- Horizontal beam in the front of a bridge. One beam carries the upper guide rail of a travelling carriage, another the lower.
- It fits between two posts, 40 mm deep, whose inner faces are 610 mm apart.
- Datum: the beam's middle. A rail plate, 530 x 80 mm, lies on its front, with M6 screws at ±85 and ±250 mm in two rows 40 mm apart.
- Corner brackets join it to the posts with M6, 25 mm from each end. Thin panels close the bridge above or below it, held with M5.
- Load: a 12 kg carriage with its centre about 130 mm in front, anywhere along the rail. The two rails are 500 mm apart.
- Sag and twist show up directly at a measuring probe.
- 20 a year.

Stiffness counts here, not strength: the carriage weighs 120 N, and its overhang only adds 120 x 130/500, about 31 N of push or pull at each rail.

I take 40 x 80 mm T-slot profile in 6063-T6, standing on edge, so the 80 mm works against the carriage's weight. Its front has two slots 40 mm apart, which are the two rows the rail plate needs. The plate is backed over its full height, and the upper and lower slots take brackets and panels. A single 40 x 40 profile would offer one row and sag several times as much.

No hole is drilled. Slot nuts go wherever a screw comes, and the rail plate can be shifted along to line up. The beam is sawn to 610 mm with square ends, since they butt against the posts.

The model, in FreeCAD:

```python
"""Front beam, lying along z from its left end at z = 0; the brief's datum, the beam's middle, is at z = 305. Up is +y, the front is -x."""

import FreeCAD as App
import Part
from FreeCAD import Vector

CELL = 40
HALF = CELL / 2
SLOT_MOUTH, SLOT_LIP, SLOT_ROOM, SLOT_DEPTH = 8.2, 2.5, 20.4, 13.5
PROFILE_SKIN, PROFILE_WEB, PROFILE_R, CORE_D = 1.6, 1.2, 3, 6.8
WIDTH = 690
SPAN = WIDTH - 2 * CELL


def grid(xs, ys):
    return [(x, y) for x in xs for y in ys]


def both(v):
    return (-v, v)


def row(pitch, count, middle=0):
    return [middle + pitch * (k - (count - 1) / 2) for k in range(count)]


def figure(points, length):
    """A prism along z on a closed outline."""
    corners = [Vector(x, y, 0) for x, y in points]
    return Part.Face(Part.makePolygon(corners + corners[:1])).extrude(Vector(0, 0, length))


def rounded_bar(x, y, width, height, r, length):
    """A bar along z, centred on (x, y), with its long edges rounded."""
    bar = Part.makeBox(width, height, length, Vector(x - width / 2, y - height / 2, 0))
    return bar.makeFillet(r, [e for e in bar.Edges if e.BoundBox.ZLength > length / 2])


def mirrored(half):
    """A closed outline from its right half."""
    return [*half, *[(-x, y) for x, y in reversed(half) if x]]


def slot_outline():
    """A T-slot in the +y face of one cell."""
    floor, room = HALF - SLOT_DEPTH, SLOT_ROOM / 2
    return mirrored([(floor - PROFILE_WEB, floor), (room, room + PROFILE_WEB), (room, HALF - SLOT_LIP),
                     (SLOT_MOUTH / 2, HALF - SLOT_LIP), (SLOT_MOUTH / 2, HALF + 1)])


VOID_IN, VOID_OUT, CORE_HALF = SLOT_ROOM / 2 + PROFILE_SKIN, HALF - PROFILE_SKIN, HALF - SLOT_DEPTH


def profile(cells, length):
    cores = row(CELL, cells)
    body = rounded_bar(0, 0, CELL, cells * CELL, PROFILE_R, length)
    voids = [Part.makeCylinder(CORE_D / 2, length, Vector(0, y, 0)) for y in cores]

    slots = [(y, turn) for y in cores for turn in (90, 270)] + [(cores[-1], 0), (cores[0], 180)]
    slot = figure(slot_outline(), length)
    for y, turn in slots:
        place = App.Placement(Vector(0, y, 0), App.Rotation(Vector(0, 0, 1), turn))
        voids.append(slot.transformed(place.toMatrix()))

    corner = (VOID_IN + VOID_OUT) / 2
    for x, y in grid(both(corner), both(cores[-1] + corner)):
        voids.append(rounded_bar(x, y, VOID_OUT - VOID_IN, VOID_OUT - VOID_IN, 1.4, length))

    quarter = [(CORE_HALF - PROFILE_WEB, SLOT_DEPTH), (VOID_IN - PROFILE_WEB, HALF - VOID_IN), (VOID_OUT, HALF - VOID_IN)]
    middle = figure(mirrored([(a, -b) for a, b in quarter] + quarter[::-1]), length)
    for y in row(CELL, cells - 1):
        voids.append(middle.translated(Vector(0, y, 0)))

    return body.cut(voids)


length = SPAN

result = profile(2, length)
Part.show(result)
```
